The thin plastic end panels of a delivery robot have no fixings of their own, and at two places each their lower edge must be held to the steel deck. Take the screw's axis at the deck's top face as the datum: a 4.2 x 16 mm tapping screw comes up from below through the 2.5 mm deck, and the panel's inner face stands 19 mm in front, nearly upright and bowed to about 1,147 mm radius. A person tugging at the panel loads each place with 100 N, outdoors in all weathers; the yearly need is 800.

The job is to give a smooth panel a screw boss without marking its outside, so the part is bonded to the back of the panel. PA12 holds tapping screws well, and laser sintering lets the bonding face follow the bow with no tool.

The bonding plate is 60 mm wide, 30 mm high and 2.4 mm thick. A 100 N tug at mid-height, held at the deck, puts 100 × 15 = 1.5 N·m on the bond, or 1,500 / (60 × 30²/6) = 0.167 MPa. The pull itself adds 100 / (60 × 30) = 0.056 MPa. Together that is 0.22 MPa, which is little for a structural adhesive. The face leaves 0.1 mm for it.

From the plate a block 12 mm wide and 19 mm high runs back over the screw and ends 6 mm behind its axis. It stands on the deck. The 3.3 mm hole is 16 mm deep, and the screw enters 13.5 mm, so it can't bottom. About 4.3 mm of wall remain on each side.

CAD program (CadQuery, mm):

```python
"""Hem carrier, drawn on the robot's centre line and turned from there to its places: the screw's axis stands at x = 0, y = -342, the deck's top face is z = 288, and the panel lies toward -y."""

from math import radians, tan
import cadquery as cq

HALF_WIDTH, HALF_LENGTH = 268, 364
FLANK_BOW, END_BOW, CORNER = 6000, 1150, 52
WALL = 3
BOND = 0.1
CARRIER_T = 2.5
BELLY = 92
CREASE = 295
DRAFT = 1
TUMBLEHOME = [(CREASE, 0), (500, 4), (705, 23.5)]  # height, and how far the wall leans in there
DECK_Z, DECK_T = 285.5, 2.5
FLOOR_Z = DECK_Z + DECK_T
HEM_SCREW = 342
FAR = 900


def plan(inset, z):
    """The body from above: bowed ends and flanks, round corners."""
    sketch = cq.Sketch().rect(FAR, FAR)
    for side in (-1, 1):
        sketch = (
            sketch.push([(side * (FLANK_BOW - HALF_WIDTH), 0)])
            .circle(FLANK_BOW - inset, mode="i")
            .reset()
            .push([(0, side * (END_BOW - HALF_LENGTH))])
            .circle(END_BOW - inset, mode="i")
            .reset()
        )
    sketch = sketch.vertices(">Y or <Y").fillet(CORNER - inset).reset()
    return sketch.moved(cq.Location(cq.Vector(0, 0, z)))


def tuck(z):
    return (CREASE - z) * tan(radians(DRAFT))


def hull(inset):
    upper = cq.Workplane("XY").placeSketch(*[plan(inset + lean, z) for z, lean in TUMBLEHOME]).loft()
    lower = cq.Workplane("XY").placeSketch(*[plan(inset + tuck(z), z) for z in (BELLY - 30, CREASE)]).loft()
    return upper.union(lower)


pad = (
    cq.Workplane("XY", origin=(0, -HEM_SCREW - 10, FLOOR_Z))
    .rect(12, 32)
    .extrude(19)
)
screw_hole = (
    cq.Workplane("XY", origin=(0, -HEM_SCREW, FLOOR_Z))
    .circle(3.3 / 2)
    .extrude(16)
)

result = (
    cq.Workplane("XY", origin=(0, -FAR / 2, FLOOR_Z))
    .rect(60, FAR)
    .extrude(30)
    .cut(hull(WALL + CARRIER_T))
    .union(pad)
    .intersect(hull(WALL + BOND))
    .cut(screw_hole)
)
```
